Background: a short ball screw moves a tower sideways on a vehicle. Its far end needs a steady that leaves it free to grow in length. Datum: the screw's axis, at the shoulder where its end journal starts.

- Bearing on the journal: 20 × 42 × 12 mm, sealed, from 0 to 12 mm. A circlip of 27 mm outside diameter follows; the screw ends at 16 mm.
- The outer ring must be able to slide.
- Support: a beam's upright face, parallel to the axis and 34 mm from it, reaching 48 mm above and 45 mm below the axis. It has two M6 threads, 14 mm deep, 37 mm above and below the axis, at 8 mm.
- The screw's nut comes within 15 mm of the shoulder on the other side.
- Thrust is taken elsewhere; here under 50 N, radial, at 240 rpm.
- Dry, indoor, some dust.
- Yearly need: 150.

With so little load, position matters more than strength: the bore must sit 34 mm from the beam and parallel to it. A plain block milled from 6061 plate does that, at 150 a year without tooling.

It is 88 mm high, 68 mm deep and 16 mm thick. The thickness matches the journal, so the screw's end and the circlip stay inside the block. The 42 mm bore runs straight through with no shoulder and is finished to H7, 0 to 0.025 mm over size, which lets the outer ring slide as the screw grows. A 0.5 mm chamfer on the shoulder side leads the bearing in.

Two 6.6 mm holes run the full 68 mm depth to the beam's threads, in the middle of the thickness. They leave 12.7 mm of metal beside the bore, so tightening the screws hardly squeezes it.

CAD program (build123d, mm):

```python
"""Shift bearing block. Origin: the screw's axis, on the face away from the screw's shoulder; z runs toward the shoulder, which lies at z = 16."""

import math
from types import SimpleNamespace as Size
from build123d import *

CUT = Mode.SUBTRACT


def signed(*values):
    return [s * v for v in values for s in (-1, 1)]


def grid(firsts, seconds):
    return [(a, b) for a in firsts for b in seconds]


def polar(radius, angle, about=(0, 0)):
    return about[0] + radius * math.cos(math.radians(angle)), about[1] + radius * math.sin(math.radians(angle))


CLEAR = {3: 3.4, 4: 4.5, 5: 5.5, 6: 6.6, 8: 9, 10: 11, 12: 13.5}
LEAD_IN = 0.5
SHIFT_SCREW = Size(d=25, lead=5, length=180, journal=(20, 53), drive=(17, 25), free=(20, 16), collar=24, nut=(40, 51), flange=(62, 48, 10), m=6,
    holes=[polar(25.5, a) for a in (0, 180, *signed(45, 135))])
SHIFT_SUPPORT = Size(screw=SHIFT_SCREW, w=88, h=60, centre=34, length=35, race=36, sink=8.5, holes=signed(35))
SHIFT_BEARING = Size(d=20, od=42, b=12, race=27)
SHIFT_PLATE = Size(t=16, w=88, h=68, screws=signed(37))
WAYS = {"+x": (1, 0, 0), "-x": (-1, 0, 0), "+y": (0, 1, 0), "-y": (0, -1, 0), "+z": (0, 0, 1), "-z": (0, 0, -1)}


def across(axis, at):
    return {"x": Plane.YZ.offset(at), "y": Plane.XZ.offset(-at), "z": Plane.XY.offset(at)}[axis]


def outline(corners, r=0):
    """A polygon in the open sketch. A corner's third number is its radius; r rounds the others."""
    Polygon(*[c[:2] for c in corners], align=None)
    for a, b, *own in corners:
        if radius := own[0] if own else r:
            fillet(vertices().sort_by_distance((a, b, 0))[0], radius)


def prism(axis, a, b, corners, r=0, mode=Mode.ADD):
    with BuildSketch(across(axis, a)) as section:
        outline(corners, r)
    extrude(section.sketch, amount=b - a, dir=WAYS["+" + axis], mode=mode)


def block(axis, a, b, first, second, r=0, mode=Mode.ADD):
    prism(axis, a, b, [(first[0], second[0]), (first[1], second[0]), (first[1], second[1]), (first[0], second[1])], r, mode)


def bosses(axis, a, b, spots, d, mode=Mode.ADD):
    with BuildSketch(across(axis, a)) as section:
        with Locations(*spots):
            Circle(d / 2)
    extrude(section.sketch, amount=b - a, dir=WAYS["+" + axis], mode=mode)


def holes(axis, a, b, spots, d):
    bosses(axis, a, b, spots, d, CUT)


def break_rims(axis, at, d, size=LEAD_IN):
    """A lead-in chamfer on the circles of that diameter that lie in one plane."""
    rims = [e for e in edges().filter_by(GeomType.CIRCLE) if abs(2 * e.radius - d) < 1e-3 and abs(e.arc_center.dot(Vector(WAYS["+" + axis])) - at) < 1e-3]
    chamfer(rims, size)


def span(size, middle=0):
    return middle - size / 2, middle + size / 2


ORIGIN = [(0, 0)]


def shift_plate(bore):
    """An upright on the beam, along z from 0, bored on the screw's axis; its foot lies toward -x."""
    p = SHIFT_PLATE
    foot = -SHIFT_SUPPORT.centre
    block("z", 0, p.t, (foot, foot + p.h), span(p.w))
    holes("z", 0, p.t, ORIGIN, bore)
    break_rims("z", p.t, bore)
    holes("x", foot, foot + p.h, grid(p.screws, [p.t / 2]), CLEAR[6])


with BuildPart() as plate:
    shift_plate(SHIFT_BEARING.od)

result = plate.part
```
